Please design the start key of a robot vacuum cleaner. It sits in a round opening of 28.6 mm in the top panel and works a tactile switch on a board below. An infrared receiver for the remote control sits on the same board, so its light must get through the key.

Heights are from the board's top face. The switch body ends at 3.5. Its stem, 3.5 in diameter, ends at 7.0 and moves down 0.3 at 1.6 N. The panel's underside is at 7.6 and its top at the opening is at 10.0. Two screw bosses leave a free radius of 17 under the panel.

The key must not fall out when the robot is turned over, nor tilt off the stem. It is pressed by fingers and wiped with a damp cloth. We need 100,000 a year.

The key has to pass infrared, so I mould it in tinted PC: dark to the eye, open to the remote. Its face is 28 mm across in the 28.6 opening and stands 0.4 above the panel there, where a finger finds it.

A flange of 32 mm round the foot of the skirt is wider than the opening, so the panel holds the key captive. It lies 0.3 below the panel's underside, so the key rests on the switch and not against the panel.

In the middle a hollow boss fits over the switch stem with 0.1 clearance a side. A ledge inside rests on the stem's end, 7.0 above the board. The boss ends 1.5 above the switch body, well clear at 0.3 of travel. The face is 1.8 thick and the skirt about 1.6. Every surface is turned about one axis and draws straight, so the mould needs no slides.

CAD program (CadQuery, mm):

```python
"""Button. Rides on its switch, captive under the panel. Tinted, so that the remote control's light reaches the receiver.

Here z is counted from the floor under the robot; the board's top face is at z = 59.6."""

import cadquery as cq

THIN_WALL = 1.8
TOP_Z = 70
BUTTON_R = 14
BUTTON_FLANGE_Z = 66.9
TACT_HEIGHT = 7
BOARD_T = 1.6
KEY_BOARD_Z = 58


def outline(corners):
    """A polygon through (x, y) or (x, y, corner radius)."""
    points = [c[:2] for c in corners]
    s = cq.Sketch().polygon(points + points[:1])
    for c in corners:
        if len(c) > 2:
            s = s.reset().vertices(cq.selectors.NearestToPointSelector((*c[:2], 0))).fillet(c[2])
    return s.reset()


def turned(profile):
    """Revolves a profile of (r, z) about the z axis."""
    return cq.Workplane("XZ").placeSketch(outline(profile)).revolve(360, (0, 0, 0), (0, 1, 0))


stem, flange, under = KEY_BOARD_Z + BOARD_T + TACT_HEIGHT, BUTTON_FLANGE_Z, TOP_Z - THIN_WALL
result = turned([(0, under), (1.2, under), (1.25, stem), (1.85, stem), (1.85, stem - 1.7), (2.1, stem - 2), (2.9, stem - 2), (2.95, under, 0.4), (BUTTON_R - 1.7, under, 0.6), (BUTTON_R - 1.6, flange - 1.2), (BUTTON_R + 2, flange - 1.2),
                 (BUTTON_R + 1.95, flange), (BUTTON_R, flange), (BUTTON_R - 0.05, TOP_Z - 0.4), (BUTTON_R - 0.8, TOP_Z), (0, TOP_Z)])
```
